A coil spring presses a robot's drive wheel to the floor. This rod keeps the spring in line and limits how far the wheel can drop. Heights are measured down from the chassis' underside.
- The chassis is 9.53 mm thick, with a 9 mm hole. The floor lies at 120 mm; stay 10 mm above it.
- Spring: inside diameter 19.4 mm, fitted from 0 to 67 mm.
- It stands on a moving seat, from 67 to 75 mm, with a 16 mm hole. The seat moves 15 mm up and down and up to 3.7 mm sideways.
- A stop washer must meet the seat at 90.8 mm, adjustable.
- Load: about 40 N of pull when the robot is lifted.
- Damp floors. 400 a year.

40 N is about 1 MPa in an M8 thread, so handling and fit decide the sizes, not strength. Free-cutting steel turns quickly and takes zinc.

The upper M8 stud passes the chassis and takes a lock nut, with a 17 mm shoulder pulled up against the underside. That shoulder runs on for 35 mm as the spring's guide, with 1.2 mm of play all round, and ends in a cone. The seat at its highest comes to about 51 mm, so it never reaches the guide.

Below, the rod is 8 mm thick. In the 16 mm hole it has 4 mm on each side, against the 3.7 mm that the seat wanders. The lower end carries 15 mm of thread, so the nut under the stop washer can be set. It ends 16 mm above the floor. A 5 mm cross hole takes a bar that holds the rod while the nuts go on.

The model, in CadQuery:

```python
"""Spring rod. Here z counts up from the floor; the chassis' underside, from which the brief measures down, is at z = 120."""

import cadquery as cq

CHASSIS_Z = 120
ROD_GUIDE = (17, 35)
ROD_END = 16
ROD_STUD = 21
TOMMY = (5, 106)


def turned(profile):
    """A piece turned about z from its half section, (diameter, z) corner by corner."""
    return (
        cq.Workplane("XZ")
        .polyline([(d / 2, z) for d, z in profile])
        .close()
        .revolve(360, (0, 0), (0, 1))
    )


ROD_TOP = CHASSIS_Z + ROD_STUD
ROD_NECK = CHASSIS_Z - ROD_GUIDE[1]
ROD_PROFILE = [
    (6.4, ROD_TOP),
    (8, ROD_TOP - 0.8),
    (8, CHASSIS_Z),
    (ROD_GUIDE[0], CHASSIS_Z),
    (ROD_GUIDE[0], ROD_NECK + 2),
    (ROD_GUIDE[0] - 4, ROD_NECK),
    (8, ROD_NECK),
    (8, ROD_END + 0.8),
    (6.4, ROD_END),
]

rod = turned([(0, ROD_TOP), *ROD_PROFILE, (0, ROD_END)])

# a bar holds the rod here while its nuts go on
tommy_hole = (
    cq.Workplane("YZ", origin=(0, 0, TOMMY[1]))
    .circle(TOMMY[0] / 2)
    .extrude(ROD_GUIDE[0], both=True)
)
rod = rod.cut(tommy_hole)

result = rod
```
